This is the white crown of a small camera drone's fuselage. Datum: x rearward, y sideways, z up from the ground, in mm.
- It closes on the frame's rim at z 73: nose tip x −121.5, corners (−108, ±38.5), shoulders (−75.8, ±38.5), then hollowed in to (−54, ±26.8). The rim falls to z 67 at x −43.
- The frame has seats at z 70, at (−100, ±24) and (−80, ±30.5), with 2 mm holes open from below.
- Behind x −43 it fills an opening in the rear trim: half width 24.5 at x −40, 21.3 at x 8, 17.1 at x 41.5 (corners rounded 7), ending at x 43.5. The trim's underside there is at z 81. Trim brackets support the edges at x 0 and 32.
- An oval button, 20 × 18, rises at x −51; its flange is 1.2 wider all round, with its top at z 81.6.
- Foam must be held on a barometer at (−41, 13), 3 mm thick when squeezed, from z 66.
- No metal above the satellite antenna at x −89.
- A thumb presses with 10 N.
- 30,000 a year.

The cover is a large visible shell with bosses inside and no metal allowed over the antenna, so I mould it in white ABS in a cavity with a fine matt texture, 1.2 mm thick.

Four 3.8 mm bosses come down to the frame's seats at z 70. Their 1.4 mm pilots take 1.7 mm thread-forming screws from below, so no screw shows on top.

There is no seat for a screw at the rear. Two tabs, 5 mm wide and 1.2 mm thick, reach to x 46.5 under the trim with their tops at z 80.5. The cover hooks in there and swings down at the nose. The trim's brackets carry the long tongue under a thumb.

The button's hole is 0.2 mm wider than the button all round. A flat pad beneath gives its flange a level face at z 82, which leaves 0.4 mm of play, so the cover can sink that far before it touches the button. A 5 mm tube ends at z 69 and holds the barometer's foam at 3 mm.

Solid lumps under the skin would show as sink marks on top. Pilots that ended at z 75.3 would leave the bosses solid for 1.6 mm under the skin at x −100 and 2.5 mm at x −80, so the pilots run on to the skin's underside, at z 76.9 and 77.8. Solid roots of the tabs would make the skin about 3.3 mm thick, so they are cored from below to walls of 0.7 mm. The bosses' and the tube's walls stay as thick as the skin, so the cavity needs its matt texture: a polish would show their marks.

The model, in CadQuery:

```python
"""Top cover."""

import math
import cadquery as cq

WALL = 1.2
DRAFT, RIB_DRAFT = 1.0, 0.5
SLOPE = math.tan(math.radians(DRAFT))
PILOT = 1.4
BOSS = 3.8
LEFT, RIGHT = -1, 1
HALF, TAIL, NOSE = 26.5, 62, -121.5
BELLY = 14
SPLIT = 53.5
RIM = 73.8
CROWN = BELLY + 70
SEAM = [(-140, 73), (-63, 73), (-53, 70.3), (-43.3, 67), (-42.9, 70.5), (3, 70.5), (18, 67.5), (28, 67.5), (29.5, RIM), (80, RIM)]
COVER_SCREWS, COVER_SEAT, TAB_Z = [(-100, 24), (-80, 30.5)], 70, 80.5
CROWN_ROWS = [(-126, 74, 3), (-108, 78.3, 4.4), (-90, 81.3, 6), (-70, 83.3, 7), (-50, CROWN, 7), (-10, 83.8, 6), (30, 83.2, 6), (68, 81.3, 6)]  # x, height, fall at y = 42
FLANK = [(64, -0.15), (75, 0.05), (77.5, 0.9), (80, 2.7), (83, 6), (87, 11.5)]  # height, inset
TONGUE = [(-135, 45), (-43, 45), (-43, 26.6), (-40.5, 24.4), (8, 21.3, 200), (41.5, 17, 7), (44, 0, 60)]  # x, y, corner radius
BUTTON_X = -51
BUTTON_SIZE = (20, 18)
BUTTON_SEAT = CROWN - 2
FLIGHT_X, FLIGHT_Z, FLIGHT_THICK = -39, 64, 1.0
BARO_AT = (-2, 13)
BARO_CAP = FLIGHT_Z + FLIGHT_THICK + 4  # end of the tube on the cover that holds dry foam on the barometer


def sided(points, side):
    return [(x, y * side, *rest) for x, y, *rest in points]


def both(points):
    return sided(points, LEFT) + sided(points, RIGHT)


def closed(half):
    """A symmetric outline from its right half, which ends on the middle plane."""
    return half + sided(half[-2::-1], LEFT)


def post(x, y, root, tip, d, draft=RIB_DRAFT):
    """A round boss or core pin, d across at its root and narrowing towards its tip."""
    h = tip - root
    cone = cq.Solid.makeCone(d / 2, d / 2 - h * math.tan(math.radians(draft)), h, cq.Vector(x, y, root), cq.Vector(0, 0, 1))
    return cq.Workplane(obj=cone)


def rounded(points, root, tip):
    """A prism on an outline whose corners may have a radius."""
    outline = [p[:2] for p in points[::-1]]
    plan = cq.Sketch().polygon([*outline, outline[0]])
    for x, y, radius in (p for p in points if len(p) > 2):
        plan = plan.reset().vertices(cq.selectors.NearestToPointSelector((x, y, 0))).fillet(radius)
    return cq.Workplane(origin=(0, 0, root)).placeSketch(plan.reset()).extrude(tip - root)


def under(profile, floor=-20):
    """All that lies below a line in the side view."""
    outline = [*profile, (profile[-1][0], floor), (profile[0][0], floor)]
    return cq.Workplane("XZ").polyline(outline).close().extrude(120, both=True)


def waistline(z, inset, tip, corner, shoulder, half, round_=5):
    """The plan of frame and lid: bowed nose, straight cheeks, a scoop in each side, straight waist."""
    o, w, end = inset, half - inset, TAIL + half - HALF - inset
    tip, corner, shoulder = (tip + o, 0), (corner[0] + 0.7 * o, corner[1] - o), (shoulder[0] - 0.5 * o, shoulder[1] - o)
    scoop_end = (-54, w)
    scoop = (0.56 * shoulder[0] + 0.44 * scoop_end[0], 0.27 * shoulder[1] + 0.73 * w)
    bend = (end - 0.3 * round_, w - 0.3 * round_)
    return (
        cq.Workplane(origin=(0, 0, z))
        .moveTo(corner[0], -corner[1])
        .threePointArc(tip, corner)
        .lineTo(*shoulder)
        .threePointArc(scoop, scoop_end)
        .lineTo(end - round_, w)
        .threePointArc(bend, (end, w - round_))
        .lineTo(end, round_ - w)
        .threePointArc((bend[0], -bend[1]), (end - round_, -w))
        .lineTo(scoop_end[0], -w)
        .threePointArc((scoop[0], -scoop[1]), (shoulder[0], -shoulder[1]))
        .close()
        .val()
    )


NOSE_TOP = (NOSE, (-108, 38.5), (-75.8, 38.5))
HALF_TOP = HALF + (73 - SPLIT) * SLOPE


def lid(inset):
    """The skin that cover and trim share; with an inset, the room under it."""
    rings = []
    for k, (z, by) in enumerate(FLANK):
        (z0, by0), (z1, by1) = FLANK[max(k - 1, 0)], FLANK[min(k + 1, len(FLANK) - 1)]
        lean = math.atan2(by1 - by0, z1 - z0)
        rings.append(waistline(z - inset * math.sin(lean), by + inset * math.cos(lean), *NOSE_TOP, HALF_TOP, 3.5 + 0.5 * max(by, 0)))
    arches = []
    for x, z, fall in CROWN_ROWS:
        arches.append(
            cq.Workplane("YZ", origin=(x, 0, 0))
            .moveTo(-42, z - fall - inset)
            .threePointArc((0, z - inset), (42, z - fall - inset))
            .lineTo(42, 55)
            .lineTo(-42, 55)
            .close()
            .val()
        )
    return cq.Workplane(obj=cq.Solid.makeLoft(rings, True)).intersect(cq.Workplane(obj=cq.Solid.makeLoft(arches)))


def button_prism(margin, z, height):
    return (
        cq.Workplane(origin=(BUTTON_X, 0, z))
        .ellipse(BUTTON_SIZE[0] / 2 + margin, BUTTON_SIZE[1] / 2 + margin)
        .extrude(height)
    )


def cover_tabs(top=TAB_Z):
    """Two tabs reach under the trim. Their roots are cored from below to thin walls, against sink marks."""
    root = TAB_Z - WALL
    core = [(39.7, 4.7), (42.5, 4.7), (42.1, 8.3), (39.7, 8.3)]  # its rear end follows the tongue's edge
    tab = (
        cq.Workplane(origin=(39, 4, root))
        .box(7.5, 5, top - root, centered=False)
        .cut(cq.Workplane(origin=(0, 0, root)).polyline(core).close().extrude(85 - root, taper=RIB_DRAFT))
    )
    return tab.union(tab.mirror("XZ"))


cover = (
    lid(0)
    .cut(lid(WALL))
    .cut(under(SEAM))
    .union(cover_tabs(TAB_Z + WALL))
    .intersect(rounded(closed(TONGUE), 60, 90))
)
mid_skin = lid(WALL / 2)
for x, y in both(COVER_SCREWS):  # the pilots run on to the skin's underside, against sink marks
    boss = post(x, y, COVER_SEAT, 85, BOSS, -RIB_DRAFT).intersect(mid_skin)
    cover = cover.union(boss.cut(post(x, y, COVER_SEAT, 85, PILOT)))
cover = cover.union(cover_tabs())
x, y = FLIGHT_X + BARO_AT[0], BARO_AT[1]
tube = post(x, y, BARO_CAP, 85, 5, -RIB_DRAFT).intersect(mid_skin)
cover = cover.union(tube.cut(post(x, y, BARO_CAP, 85, 3)))
# a seat for the button's flange
cover = cover.union(button_prism(1.6, BUTTON_SEAT, 1.2)).cut(button_prism(0.2, CROWN - 3, 5))

result = cover
```
